Inside the front of a servo motor, one piece has to hold the fixed ball bearing, the shaft seal and the brake in line. Stations run rearward from the mounting face. The aluminium shield round it has a 108 mm recess, from 3.5 ahead of the face to a floor at 4.5, then an 86 mm bore to 24, with eight M4 threads on a 96 circle. On that circle a 4 mm dowel stands 4 mm out of the floor, 22.5 degrees left of the top as seen from the front. The bearing, 62 x 16, lies from 19 to 35 and carries 1,222 N. A 42 mm nut turns ahead of it from 11, and a 47 x 7 seal sits from 2.5 to 9.5. The brake body, from 35, has an 85 mm centring collar, four M4 screws on a 73 circle and a dowel hole 36.5 mm below the axis. It reacts 36 N m and must press on the bearing's outer ring. The front sees coolant spray, and everything may run 60 K warm.

Everything here shares one axis, so I turn the piece from C45 bar. Steel grows with the bearing; an aluminium seat would open by about 0.04 mm at 60 K and let the outer ring move. Zinc plating guards the face that the spray reaches.

The 86.02 mm spigot grips the cold shield by 0.02 mm; warm, the eight screws hold it. An O-ring groove keeps spray out. The rear end stops at 34.7, which is 0.3 short of the bearing. The brake body therefore lands on the outer ring first and clamps it. Threads for the brake's screws sit in the wall between the 62 mm seat and the 84.97 mm brake pilot, with at least 3.5 mm of metal on either side. A 4 mm dowel takes the brake's torque: 986 N, or 78 MPa.

In front, the 8 mm flange sinks the M4 heads below its face. Two M3 jacking threads push the piece out again.

CAD program (FreeCAD, mm):

```python
"""Bearing carrier."""

from math import cos, radians, sin, tan
import FreeCAD as App
import Part
from FreeCAD import Vector

LEAD_IN = 1
BREAK = 0.5
GROOVE_W = 2.65
GROOVE_DEPTH = 1.5
CLEAR = {3: 3.4, 4: 4.5, 5: 5.5}
PITCH = {3: 0.5, 4: 0.7, 5: 0.8, 8: 1.25}
COUNTERBORE_D, COUNTERBORE_DEPTH = 8, 4.5  # for M4
PIN_D, PIN_GRIP, PIN_DRILL_D, PIN_MOUTH_D = 4, 0.03, 3.8, 4.8  # ISO 2338, pressed into reamed holes
DOWEL_L, DOWEL_SUNK, DOWEL_HOLE_D = 8, 4, 4.3  # a dowel clocks each joint, so that it closes one way only
DOWEL_SEAT_DRILLED, DOWEL_HOLE_DEPTH = DOWEL_SUNK + 1, DOWEL_L - DOWEL_SUNK + BREAK
PILOT_H = 3.5
CARRIER_D, CARRIER_T, CARRIER_PLAY = 108, 8, 0.2
CARRIER_CIRCLE = 96
CARRIER_SCREWS = 8
JACK_D, JACK_ANGLE = 3, 112.5
REGISTER_D, REGISTER_END_X, CARRIER_GRIP = 86, 24, 0.02  # a fit without play keeps the shaft true to the shield
CARRIER_DOWEL_ANGLE = 67.5
CARRIER_GROOVE_X = 9
SEAL_X, SEAL_D, SEAL_W = 2.5, 47, 7
NUT_ROOM_D, RING_RELIEF_D = 44, 54
CLAMP_GAP = 0.3  # the brake body bears on the bearing's outer ring alone
M4_THREAD, M4_DRILLED = 10, 13
FRONT_BEARING_X, FRONT_BEARING = 19, (30, 62, 16, 40.3)  # 6206: bore, outside, width, inner ring
BRAKE_X = FRONT_BEARING_X + FRONT_BEARING[2]
BRAKE_PILOT_D = 85
BRAKE_PILOT_PLAY = 0.03
BRAKE_CIRCLE = 73


def polar(radius, angle):
    return radius * cos(radians(angle)), radius * sin(radians(angle))


def ring_of(circle, count, start=0):
    return [polar(circle / 2, start + 360 * k / count) for k in range(count)]


CARRIER_SPOTS = ring_of(CARRIER_CIRCLE, CARRIER_SCREWS)
JACK_SPOTS = ring_of(CARRIER_CIRCLE, 2, JACK_ANGLE)
BRAKE_SPOTS = ring_of(BRAKE_CIRCLE, 4, 45)
CARRIER_DOWEL_SPOT, BRAKE_DOWEL_SPOT = polar(CARRIER_CIRCLE / 2, CARRIER_DOWEL_ANGLE), polar(BRAKE_CIRCLE / 2, 270)


def turned(points):
    """The solid whose half section through (radius, z) is revolved about z."""
    corners = [Vector(r, 0, z) for r, z in points]
    section = Part.Face(Part.makePolygon(corners + corners[:1]))
    return Part.makeSolid(section.revolve(Vector(0, 0, 0), Vector(0, 0, 1), 360).Shells[0])


def placed(shape, spots, z):
    """Copies of the shape at the spots, at height z."""
    return [shape.translated(Vector(x, y, z)) for x, y in spots]


def blind_holes(z, spots, d, thread, drilled):
    """Tapped blind holes down into the face at z: thread, core hole and drill point."""
    core = (d - PITCH[d]) / 2
    hole = turned([(0, 0), (d / 2, 0), (d / 2, -thread), (core, -thread), (core, -drilled), (0, -drilled - core * tan(radians(20)))])
    return placed(hole, spots, z)


def dowel_holes(z, spots, reamed=False):
    """Blind holes down into the face at z, with a lead-in: reamed ones hold a dowel, drilled ones go over it."""
    r, mouth = (PIN_D - PIN_GRIP if reamed else DOWEL_HOLE_D) / 2, PIN_MOUTH_D / 2
    wall = [(r, -DOWEL_SUNK), (PIN_DRILL_D / 2, -DOWEL_SUNK), (PIN_DRILL_D / 2, -DOWEL_SEAT_DRILLED)] if reamed else [(r, -DOWEL_HOLE_DEPTH)]
    hole = turned([(0, 0), (mouth, 0), (r, r - mouth), *wall, (0, wall[-1][1] - wall[-1][0] * tan(radians(20)))])
    return placed(hole, spots, z)


def carrier_sections():
    """The bearing carrier's outside and bore as (radius, station), front to rear."""
    face, floor, end = -PILOT_H, CARRIER_T - PILOT_H, BRAKE_X - CLAMP_GAP
    rim, spigot, seat = (CARRIER_D - CARRIER_PLAY) / 2, (REGISTER_D + CARRIER_GRIP) / 2, FRONT_BEARING[1] / 2
    groove, pilot = REGISTER_D / 2 - GROOVE_DEPTH, (BRAKE_PILOT_D - BRAKE_PILOT_PLAY) / 2
    outside = [(rim - BREAK, face), (rim, face + BREAK), (rim, floor - BREAK), (rim - BREAK, floor), (spigot, floor), (spigot, CARRIER_GROOVE_X),
               (groove, CARRIER_GROOVE_X), (groove, CARRIER_GROOVE_X + GROOVE_W), (spigot, CARRIER_GROOVE_X + GROOVE_W), (spigot, REGISTER_END_X),
               (pilot, REGISTER_END_X + 2 * LEAD_IN), (pilot, end - BREAK), (pilot - BREAK, end)]
    bore = [(SEAL_D / 2 + BREAK, face), (SEAL_D / 2, face + BREAK), (SEAL_D / 2, SEAL_X + SEAL_W), (NUT_ROOM_D / 2, SEAL_X + SEAL_W), (NUT_ROOM_D / 2, FRONT_BEARING_X - 1),
            (RING_RELIEF_D / 2, FRONT_BEARING_X - 1), (RING_RELIEF_D / 2, FRONT_BEARING_X), (seat, FRONT_BEARING_X), (seat, end - BREAK), (seat + BREAK, end)]
    return outside, bore


outside, bore = carrier_sections()
carrier = turned(outside + bore[::-1])

screw_hole = Part.makeCylinder(CLEAR[4] / 2, CARRIER_T).fuse(Part.makeCylinder(COUNTERBORE_D / 2, COUNTERBORE_DEPTH))
holes = placed(screw_hole, CARRIER_SPOTS, -PILOT_H)
holes += placed(Part.makeCylinder(JACK_D / 2, CARRIER_T), JACK_SPOTS, -PILOT_H)  # jacking threads
holes += blind_holes(BRAKE_X - CLAMP_GAP, BRAKE_SPOTS, 4, M4_THREAD, M4_DRILLED)
holes += dowel_holes(CARRIER_T - PILOT_H, [CARRIER_DOWEL_SPOT])
holes += dowel_holes(BRAKE_X - CLAMP_GAP, [BRAKE_DOWEL_SPOT], True)

result = carrier.cut(holes)
Part.show(result)
```
